A quadcopter's front arm is a channel open at the bottom. This piece closes it, supports the motor and is the front landing leg.

Measure from the hinge axis, with z = 0 at the arm's underside. The channel is 9.0 wide inside, 7.2 up to x = 9.5, and ends in a round pod of 17.4 mm inside diameter at x = 96. The body's hinge post, 4.8 mm across, rises to z = 4 at x = 0. The arm has screw bosses ending at z = 5 (x = 14), z = 7 (x = 44 and 71) and z = 2.7 (x = 96, y ±6.5). The motor is 8.5 mm across, at x = 86.5, with its lower end at z = -9; it runs warm. In the pod, at x = 96, the rotor's bearing tower, 6.4 mm across, ends at z = 1.4, and the turning head of its shaft, 2.6 mm across, at z = 0.8. The lamp's board needs a rest at z = 1.2, from x = 100.3 to 101.3 and out to y ±4.5. Four 0.8 mm leads run from under the motor and pass x = 44, two on each side at y ±3.6, below ribs of the arm that end at z = 5.05. They mustn't pull on the motor or lamp.

The ground is at z = -43. One leg may take the aircraft's whole 2 N, from below or sideways. Make it for 100,000 a year.

Plate, motor pocket and leg can be one ABS moulding, since pocket and leg are both hollow from above and draw off one core.

The plate is 1.2 mm thick and fits the channel with 0.1 mm a side, and the pod with 0.15 mm. At the hinge it has a socket of 4.95 mm bore with a lead-in, which turns on the post. Screw heads are sunk in cups that rise to meet the arm's bosses, so 5 mm screws do everywhere.

The pocket is 12 mm deep. Two ledges carry the motor's end at z = -9, two pads steady its sides, and two slots in the floor let in air. At x = 44 a raised jaw, up to z = 4.05, pinches the leads against the arm's ribs. A jaw 0.5 mm lower might not hold them: between cup and wall each pair would have a space 1.45 mm wide and 1.5 mm high, and two 0.8 mm leads lie loose, cornerwise, in 1.37 mm square. The pair is at least 1.27 mm high in that width, or 1.08 mm where the plate sits 0.1 mm aside and leaves 1.55 mm, and the jaw squeezes it into 1.0 mm.

The leg is a tapering tube, about 9 mm square at the top with 1.2 mm walls. A 2 N side load at the foot gives 86 N mm at its root, under 2 MPa. It stands under the pod, where two more screws hold the plate beside it.

The model, in CadQuery:

```python
"""Front arm cover."""

import math
import cadquery as cq

ARM_L = 96
FRONT_Z = 43  # underside of the arm
WALL = 1.3
THIN = 1.2
DRAFT = 0.6
PLAY = 0.1
PIVOT_PLAY = 0.15
CLEAR_D = 1.9
HEAD_BORE = 3.6
CUP_D = 5.9
ARM_W = 11.4
ROOT_L, ROOT_THICKER = (9.5, 12), 0.9
POST_D, POST_H, SOCKET_WALL = 4.8, 4, 0.95  # the hinge's lower pivot
ARM_SCREWS = [(14, 5), (44, 7), (71, 7)]  # x, and z where boss and cover meet
POD_R = 9.9
DECK_Z = 12.2
LEG_SCREW_Y, LEG_SCREW_Z, POD_PLATE_R = 6.5, 2.7, POD_R - THIN - 1.5 * PLAY
LEAD_D, LEAD_Y, LEAD_Z, LEAD_PINCH = 0.8, 3.6, 3.9, 0.05  # the 26 AWG leads along an arm
PAIR_LIFT = 0.5  # a front arm's jaw is higher by this, as its leads lie in pairs and can settle cornerwise
FRONT_POCKET_DEPTH = 12
FRONT_POCKET = [(79, -5.7, 2), (90, -5.7, 10), (99.5, -3.8, 2), (99.5, 3.8, 2), (90, 5.7, 10), (79, 5.7, 2)]
FRONT_POCKET_RAKE = 1.2
VENT_W = 1.3
LEG_TOP = [(95.3, -4.6, 1.6), (104.4, -4.6, 4.4), (104.4, 4.6, 4.4), (95.3, 4.6, 1.6)]
LEG_TAPER, FOOT_CHAMFER = 1.5, 0.7
MODULE = 0.3
GEAR_TEETH = 54
PINION_TEETH = 9
MESH_ROOM = 0.03
CENTRES = MODULE * (GEAR_TEETH + PINION_TEETH) / 2 + MESH_ROOM
MOTOR_X = ARM_L - CENTRES
MOTOR_D = 8.5
MOTOR_L = 20
MOTOR_TOP = DECK_Z - THIN


def tan(degrees):
    return math.tan(math.radians(degrees))


def oblong(x, y, length, width, radius=0):
    return [(x + i * length / 2, y + j * width / 2, radius) for i, j in ((-1, -1), (1, -1), (1, 1), (-1, 1))]


def sketch(corners, z=0.0, inset=0.0):
    """A level outline through counterclockwise corners (x, y, radius), drawn in all round by inset."""
    points, bends, edges = [cq.Vector(c[0], c[1], z) for c in corners], [], []
    for k, corner in enumerate(corners):
        a = (points[k] - points[k - 1]).normalized()
        b = (points[(k + 1) % len(points)] - points[k]).normalized()
        half = math.atan2(a.cross(b).z, a.dot(b)) / 2
        inward, sign = cq.Vector(0, 0, 1).cross(a + b).normalized(), math.copysign(1, half)
        point = points[k] + inward * (inset / math.cos(half))
        radius = max(corner[2] - inset * sign, 0.3) if corner[2:] and corner[2] else 0
        reach = radius * math.tan(abs(half))
        middle = point + inward * (sign * radius * (1 / math.cos(half) - 1))
        bends.append((point - a * reach, middle, point + b * reach, radius))
    for (start, middle, end, radius), after in zip(bends, bends[1:] + bends[:1]):
        if radius:
            edges.append(cq.Edge.makeThreePointArc(start, middle, end))
        if (after[0] - end).Length > 1e-6:
            edges.append(cq.Edge.makeLine(end, after[0]))
    return cq.Wire.assembleEdges(edges)


def extruded(outline, height):
    return cq.Workplane(obj=cq.Solid.extrudeLinear(outline, [], cq.Vector(0, 0, height)))


def lofted(*outlines):
    return cq.Workplane(obj=cq.Solid.makeLoft(list(outlines), True))


def drafted(corners, tip, root):
    """A pad, rib or pocket that has its outline at the height tip and widens toward root."""
    return lofted(sketch(corners, tip), sketch(corners, root, -abs(root - tip) * tan(DRAFT)))


def boss(x, y, tip, root, d):
    """A round boss or bore that is d across at the height tip and widens toward root."""
    height = abs(root - tip)
    return cq.Workplane(
        obj=cq.Solid.makeCone(
            d / 2, d / 2 + height * tan(DRAFT), height, cq.Vector(x, y, tip), cq.Vector(0, 0, root - tip)
        )
    )


def straight(x, y, z0, z1, d):
    """Pin holes and seats, which have no draft."""
    return cq.Workplane("XY", origin=(x, y, z0)).circle(d / 2).extrude(z1 - z0)


def beam():
    """The arm's outline; it is narrower at the root, as the channel is there."""
    half = ARM_W / 2
    neck = half - ROOT_THICKER
    return [
        (-neck, -neck, neck), (ROOT_L[0], -neck), (ROOT_L[1], -half), (ARM_L, -half),
        (ARM_L, half), (ROOT_L[1], half), (ROOT_L[0], neck), (-neck, neck, neck),
    ]


def leg_section(z, wall=0.0):
    return sketch(LEG_TOP, z, wall - z * LEG_TAPER / FRONT_Z)


def pocket_form(wall=0.0):
    """The motor pocket under the arm's cover, with the leg; with wall, the room in it."""
    floor = [(c[0] + FRONT_POCKET_RAKE * (c[0] < MOTOR_X), *c[1:]) for c in FRONT_POCKET]
    pocket = lofted(sketch(floor, -FRONT_POCKET_DEPTH + 0.9 * wall, wall + 0.14), sketch(FRONT_POCKET, 0, wall))
    if wall:
        leg = lofted(leg_section(-FRONT_Z + 2 * wall, wall), leg_section(0, wall))
    else:
        leg = lofted(leg_section(-FRONT_Z, FOOT_CHAMFER), leg_section(-FRONT_Z + FOOT_CHAMFER), leg_section(0))
    return pocket.union(leg)


def leg_screw_well(side):
    inner, outer = LEG_SCREW_Y - HEAD_BORE / 2, 12
    return oblong(ARM_L, side * (inner + outer) / 2, HEAD_BORE, outer - inner, 1.75)


def arm_cover():
    depth = FRONT_POCKET_DEPTH
    cover = (
        extruded(sketch(beam(), 0, THIN + PLAY), THIN)
        .union(straight(ARM_L, 0, 0, THIN, 2 * POD_PLATE_R))
        .union(pocket_form())
        .cut(pocket_form(THIN))
        .cut(extruded(sketch(FRONT_POCKET, 0, THIN + 0.02), THIN))
    )
    # the plate is open beside the motor
    cover = cover.cut(extruded(sketch(oblong(MOTOR_X - 1.5, 0, 5.8 + 2.8, ARM_W + 1)), THIN))
    cover = cover.cut(extruded(leg_section(0, THIN + 0.02), THIN))

    for side in (1, -1):  # a sunk screw on each side of the leg, and vents under the motor
        y = side * LEG_SCREW_Y
        cup = boss(ARM_L, y, LEG_SCREW_Z, THIN / 2, CUP_D).intersect(
            straight(ARM_L, 0, 0, LEG_SCREW_Z, 2 * POD_PLATE_R)
        )
        cover = (
            cover.union(cup)
            .cut(straight(ARM_L, y, 0, LEG_SCREW_Z, CLEAR_D))
            .cut(drafted(leg_screw_well(side), LEG_SCREW_Z - THIN, 0))
            .cut(extruded(sketch(oblong(MOTOR_X + side * 3, 0, VENT_W, 5.6, 0.6), -depth - 1), THIN + 1.5))
        )

    for side in (1, -1):  # ledges under the motor, and pads that steady its lower end
        ledge = oblong(MOTOR_X, side * (MOTOR_D / 2 + 0.38), THIN + 0.6, 0.7)
        pad = oblong(MOTOR_X, side * 3.8, THIN, 2)
        cover = cover.union(drafted(ledge, MOTOR_TOP - MOTOR_L + 2.8, -depth + 0.5))
        cover = cover.union(drafted(pad, MOTOR_TOP - MOTOR_L, -depth + 0.5))

    # the leads' lower jaw
    jaw = oblong(ARM_SCREWS[1][0], 0, THIN, 2 * LEAD_Y + 1.3)
    cover = cover.union(drafted(jaw, LEAD_Z - LEAD_D / 2 + LEAD_PINCH + PAIR_LIFT, THIN / 2))

    for x, z in ARM_SCREWS:
        seat = z - THIN
        cover = (
            cover.union(boss(x, 0, z, THIN / 2, CUP_D))
            .cut(boss(x, 0, seat, -0.5, HEAD_BORE))
            .cut(straight(x, 0, seat, seat + WALL + 0.1, CLEAR_D))
        )

    r = (POST_D + PIVOT_PLAY) / 2
    socket = (
        cq.Workplane("XZ")
        .polyline([(0, 0), (r + 0.3, 0), (r, 0.3), (r, POST_H + 0.2), (0, POST_H + 0.2)])
        .close()
        .revolve(360, (0, 0, 0), (0, 1, 0))
    )
    return cover.union(boss(0, 0, POST_H + 0.2, THIN / 2, 2 * (r + SOCKET_WALL))).cut(socket)


result = arm_cover()
```
